Inside a C13 connector, a spring contact grips one pin of the appliance and joins it to a conductor. Distances run back from the connector's face, heights from the pin's axis.

- Pin: 2 mm thick, 4 mm high, pushed in and out by hand. It reaches 12 mm back, the earth pin 15 mm.
- Grip: three contacts together hold with 10 to 50 N.
- Room: a pocket 4.4 mm wide, from 6.4 mm back, 2.7 mm above the axis and 3.58 mm below. Below -1.5 mm it narrows to 4.16 mm, with bottom corners of 1.48 mm radius; under the cross wall it closes to 4 mm wide and 3.5 mm below the axis, with corners of 1.4 mm.
- Stops: a step in the pocket's floor at 14 mm, 2.4 mm below the axis. A cross wall from 17.3 to 19.6 mm comes down to -1.5 mm, with a tooth 2.6 mm wide down to -2.8 mm.
- Conductor: 2.08 mm² of strands, a bunch 1.9 mm across, insulated from 27 mm back.
- 15 A continuous in 40 °C air; 70 °C at most.
- 1,500,000 a year, from strip of one thickness.

One strip has to be both spring and conductor. Half-hard C260 brass, 0.7 mm thick and tinned, does both. Phosphor bronze springs better but conducts about half as well, so it would need nearly twice the section.

Two leaves, 5.1 mm long, lean in by 5.8° to a gap of 1.6 mm, and the pin spreads each by 0.2 mm. At an estimated 10 N a leaf, still to be tested, and friction of 0.35, one contact holds 7 N and three hold 21 N. Flared lips guide the pin in, and a 1.2 mm radius eases the root under each leaf.

Behind the leaves a U-shaped channel, 14 to 17 mm back, stands between step and cross wall. Behind it the sides are cut down to a neck that fits under the cross wall and round its tooth. The neck has 4.0 mm², or 3.8 A/mm², the narrowest section. Two wings at the rear flare by 10° until they are crimped. A progressive die makes it all.

CAD program (CadQuery, mm):

```python
"""Contact."""

from math import cos, radians, sin, tan
import cadquery as cq

STRIP_T, BEND_R = 0.7, 0.7  # half-hard brass strip
CHANNEL_W, CHANNEL_FLOOR, CHANNEL_TOP = 2.6, -2.8, 2.3  # inside sizes
NECK_TOP = -1.5  # the neck is the narrowest section: 4 mm2, for 15 A
LEAF_LOW, LEAF_TOP, RELIEF_R = -1.3, 1.7, 1.2  # the leaf's edges at its tip (4.2 mm2 a pair), and the radius under its root
LEAF_ANGLE = 5.8  # the leaves lean in to a gap of 1.6; with their channel they give 0.2 each to a pin, at 10 N
LIP_L, LIP_ANGLE = 1, 16
CREST_Y, ROOT_Y, CHANNEL_Y, NECK_Y, CRIMP_Y, CRIMP_END = 7.6, 12.7, 14, 17, 20.5, 25
CRIMP_R = 0.8
POCKET_W = 4.4
WIRE_D = 1.5  # the strands as a crimp squeezes them, by 15%; beside it they are a loose bunch of 1.9
WIRE_Z = CHANNEL_FLOOR + WIRE_D / 2

WALL_X = (CHANNEL_W + STRIP_T) / 2


def trough(y, length, grow, top):
    """The inside of the contact's channel, larger by grow, and closed at the height top."""
    low = CHANNEL_FLOOR - grow
    return (
        cq.Workplane("XZ", origin=(0, y, (low + top) / 2))
        .rect(CHANNEL_W + 2 * grow, top - low)
        .extrude(length)
        .edges("|Y and <Z")
        .fillet(BEND_R + grow)
    )


def make_crimp():
    """The two wings, rolled down on the conductor while the floor keeps its shape; their curl and seam are left out"""
    length = CRIMP_END - CRIMP_Y
    wire = cq.Workplane("XZ", origin=(0, CRIMP_END, WIRE_Z)).circle(WIRE_D / 2).extrude(length)
    return (
        trough(CRIMP_END, length, STRIP_T, CHANNEL_FLOOR + WIRE_D + STRIP_T)
        .edges("|Y and >Z")
        .fillet(CRIMP_R)
        .cut(wire)
    )


def make_channel():
    """The contact's channel, with upright walls."""
    length = CRIMP_Y - CHANNEL_Y + RELIEF_R
    return trough(CRIMP_Y, length, STRIP_T, CHANNEL_TOP).cut(trough(CRIMP_Y, length, 0, CHANNEL_TOP))


def strip_side(side, *bends):
    """One side of the strip, from the points of its centre line and the angles before and after each."""
    corners = []
    for (x, y), before, after in bends:
        middle, half = radians(before + after) / 2, radians(after - before) / 2
        reach = side * STRIP_T / 2 / cos(half)
        corners.append((x + reach * cos(middle), y + reach * sin(middle)))
    return corners


def make_leaf():
    """The right leaf, with its lip and its root in the channel's wall."""
    crest = (WALL_X - (ROOT_Y - CREST_Y) * tan(radians(LEAF_ANGLE)), CREST_Y)
    lip = (crest[0] + LIP_L * sin(radians(LIP_ANGLE)), crest[1] - LIP_L * cos(radians(LIP_ANGLE)))
    bends = [
        ((WALL_X, CHANNEL_Y), 0, 0),
        ((WALL_X, ROOT_Y), 0, -LEAF_ANGLE),
        (crest, -LEAF_ANGLE, LIP_ANGLE),
        (lip, LIP_ANGLE, LIP_ANGLE),
    ]
    outer, inner = strip_side(1, *bends), strip_side(-1, *bends)

    def upright(corner):
        return cq.selectors.NearestToPointSelector((*corner, (LEAF_LOW + CHANNEL_TOP) / 2))

    return (
        cq.Workplane("XY", origin=(0, 0, LEAF_LOW))
        .polyline(outer + inner[::-1])
        .close()
        .extrude(CHANNEL_TOP - LEAF_LOW)
        .edges(upright(inner[1]) + upright(outer[2]))
        .fillet(BEND_R)
        .edges(upright(outer[1]) + upright(inner[2]))
        .fillet(BEND_R + STRIP_T)
    )


def make_contact():
    """A fork whose two leaves press on the flats of the pin; a low neck parts its channel from the crimp wings."""
    leaf = make_leaf()

    # the relief under the leaves, their taper, and the notch over the neck
    relief = (
        cq.Workplane("YZ")
        .moveTo(0, LEAF_LOW)
        .lineTo(CHANNEL_Y - RELIEF_R, LEAF_LOW)
        .tangentArcPoint((RELIEF_R, -RELIEF_R))
        .lineTo(CHANNEL_Y, LEAF_LOW - CHANNEL_Y)
        .lineTo(0, LEAF_LOW - CHANNEL_Y)
        .close()
        .extrude(POCKET_W, both=True)
    )
    taper = (
        cq.Workplane("YZ")
        .polyline([(0, LEAF_TOP), (CREST_Y, LEAF_TOP), (ROOT_Y, CHANNEL_TOP), (0, CHANNEL_TOP)])
        .close()
        .extrude(POCKET_W, both=True)
    )
    notch = (
        cq.Workplane("YZ")
        .moveTo((NECK_Y + CRIMP_Y) / 2, (NECK_TOP + CHANNEL_TOP) / 2)
        .rect(CRIMP_Y - NECK_Y, CHANNEL_TOP - NECK_TOP)
        .extrude(POCKET_W, both=True)
    )

    return (
        make_channel()
        .union(leaf)
        .union(leaf.mirror("YZ"))
        .cut(relief)
        .cut(taper)
        .cut(notch)
        .union(make_crimp())
    )


result = make_contact()
```
